- Job: the second of four reductions in a walking toy's gearbox. It turns freely on a fixed 2 mm steel pin. Levels x run along the pin from the gearbox's middle.
- Driven 3:1 by a 10-tooth pinion, module 0.5, profile shift +0.3, at 10.05 mm centres, from x = -2.8 to 3.2.
- Drives, at 1:3.6, a 36-tooth wheel with shift -0.3 at 11.55 mm centres, from x = 2.8 to 5.8. This wheel jumps 0.55 mm toward +x when the toy's clutch slips.
- Bosses of 4.6 mm take the thrust at x = -1.05 and 6.35.
- Room: a crown gear's teeth reach x = -1.68. A 6.8 mm collar on the driven wheel's axis limits the radius to 8.1 mm.
- 778 rpm, and at most 12 mN m, when the clutch slips. Greased.
- 60,000 a year.

The ratios ask for 30 teeth on the input and 10 on the output, so I mould both as one acetal piece that runs on the pin without a bush. The wheel is 3 mm wide, from -0.9 to 2.1, which keeps it 0.7 mm clear of the 36-tooth wheel that overlaps it.

The pinion runs on to 6.2. When the driven wheel jumps to 3.35 to 6.35, 2.85 mm of its 3 mm stay in mesh. The pinion's shift of +0.3 lessens the undercut of ten teeth, and the wheel takes -0.3 to suit its own partner. At 12 mN m a pinion tooth carries 12/2.5 = 4.8 N, roughly 13 MPa at the root, which is little for acetal.

A ring pocket 1.4 mm deep in the wheel's back leaves a web of 1.6 mm, near the rim's 1.3 mm, so that the wheel shrinks evenly and stays round. Inside it a 4.8 mm hub still meets the thrust boss.

The model, in build123d:

```python
"""Second gear."""

import math
from functools import partial
from build123d import *

MODULE = 0.5
SHIFT = 0.3
PINION_TEETH = 10
SECOND_TEETH = 30
PIN_D = 2
SECOND_X = (-0.9, 2.1, 6.2)
X, Y, Z = Vector(1, 0, 0), Vector(0, 1, 0), Vector(0, 0, 1)
add = partial(add, clean=False)


def sin(degrees):
    return math.sin(math.radians(degrees))


def cos(degrees):
    return math.cos(math.radians(degrees))


def tan(degrees):
    return math.tan(math.radians(degrees))


def polar(radius, degrees):
    return radius * cos(degrees), radius * sin(degrees)


def spot(axis, u, v, level):
    """The point at that level along an axis; u and v are the two other coordinates, in the order x, y, z."""
    return Vector(level, u, v) if axis is X else Vector(u, level, v) if axis is Y else Vector(u, v, level)


def outline(axis, points, level, r=0.0, inset=0.0):
    """A closed outline through corners (u, v) or (u, v, radius), moved in by inset."""
    corners = [Vector(p[0], p[1]) for p in points]
    hand = math.copysign(1, sum(a.cross(b).Z for a, b in zip(corners, corners[1:] + corners[:1])))
    bends = []
    for k, corner in enumerate(corners):
        a, b = (corner - corners[k - 1]).normalized(), (corners[(k + 1) % len(corners)] - corner).normalized()
        turn, radius = math.atan2(a.cross(b).Z, a.dot(b)), points[k][2] if len(points[k]) > 2 else r
        corner += Z.cross(a + b) * (hand * inset / (1 + a.dot(b)))
        radius = radius and max(radius - inset * math.copysign(1, turn * hand), 0.15)
        leg, rise = radius * abs(math.tan(turn / 2)), radius / math.cos(turn / 2) - radius
        bends.append([spot(axis, p.X, p.Y, level)
            for p in ((corner - a * leg, corner + (b - a).normalized() * rise, corner + b * leg) if leg > 1e-6 else (corner,))])
    edges = []
    for before, bend in zip(bends[-1:] + bends, bends):
        edges += [Edge.make_line(before[-1], bend[0])] + ([Edge.make_three_point_arc(*bend)] if len(bend) > 1 else [])
    return edges


def turned(axis, points, r=0.0, at=(0, 0), side=None, past=0):
    """A profile of (radius, along[, corner radius]) revolved about an axis; with side, the half that lies that way, and so many degrees past it."""
    out = axis.cross(side) * -cos(past) - side * sin(past) if side else spot(axis, 0.6, 0.8, 0)
    face = Plane(spot(axis, *at, 0), x_dir=out, z_dir=out.cross(axis)) * Face(Wire(outline(Z, points, 0, r)))
    return Solid.revolve(face, 180 + 2 * past if side else 360, Axis(spot(axis, *at, 0), axis))


def cut(*tools):
    add(list(tools), mode=Mode.SUBTRACT)


def teeth(count, shift):
    """Involute teeth of 20 degrees, the first on +x, thinned for backlash."""
    pitch = MODULE * count / 2
    base, tip, root = pitch * cos(20), pitch + MODULE * (1 + shift), pitch - MODULE * (1.25 - shift)
    involute = lambda r: math.tan(a := math.acos(min(base / r, 1))) - a
    half = lambda r: math.degrees((MODULE * (math.pi / 2 + 2 * shift * tan(20)) - 0.03) / (2 * pitch) + involute(pitch) - involute(r))
    low = max(base, root)
    flank = [low, (low + tip) / 2, tip]
    edges = []
    for k in range(count):
        at = 360 * k / count
        up, down = [polar(r, at - half(r)) for r in flank], [polar(r, at + half(r)) for r in flank[::-1]]
        feet = polar(root, at - half(root)), polar(root, at + half(root)), polar(root, at + 360 / count - half(root))
        run = [Edge.make_three_point_arc(*up), Edge.make_line(up[-1], down[0]), Edge.make_three_point_arc(*down)]
        edges += [Edge.make_line(feet[0], up[0]), *run, Edge.make_line(down[-1], feet[1])] if low > root else run
        edges.append(Edge.make_line(feet[1], feet[2]))
    return Face(Wire(edges))


def toothed(count, start, end):
    """A pinion or wheel between two levels along x."""
    extrude(Plane.YZ.offset(start) * teeth(count, SHIFT if count <= PINION_TEETH else -SHIFT), end - start, X)


def bore(d, start, end, lead=0.25, waist=None):
    """A hole along x with a lead-in at both ends; a long one has draft both ways from its waist."""
    first, last = (d / 2 + (0 if waist is None else abs(x - waist) * tan(0.55)) for x in (start, end))
    return turned(X, [(0, start), (first + lead, start), (first, start + lead), *[(d / 2, waist)] * (waist is not None), (last, end - lead),
        (last + lead, end), (0, end)])


def recess(inner, outer, face, floor):
    """A ring pocket that keeps a wheel's web as thin as its rim."""
    lean = abs(floor - face) * tan(3)
    return turned(X, [(inner, face), (inner + lean, floor), (outer - lean, floor), (outer, face)])


back, face, end = SECOND_X
with BuildPart() as gear:
    toothed(SECOND_TEETH, back, face)
    toothed(PINION_TEETH, face, end)
    cut(recess(2.4, 5.4, back, back + 1.4), bore(PIN_D + 0.1, back, end))

result = gear.part
```
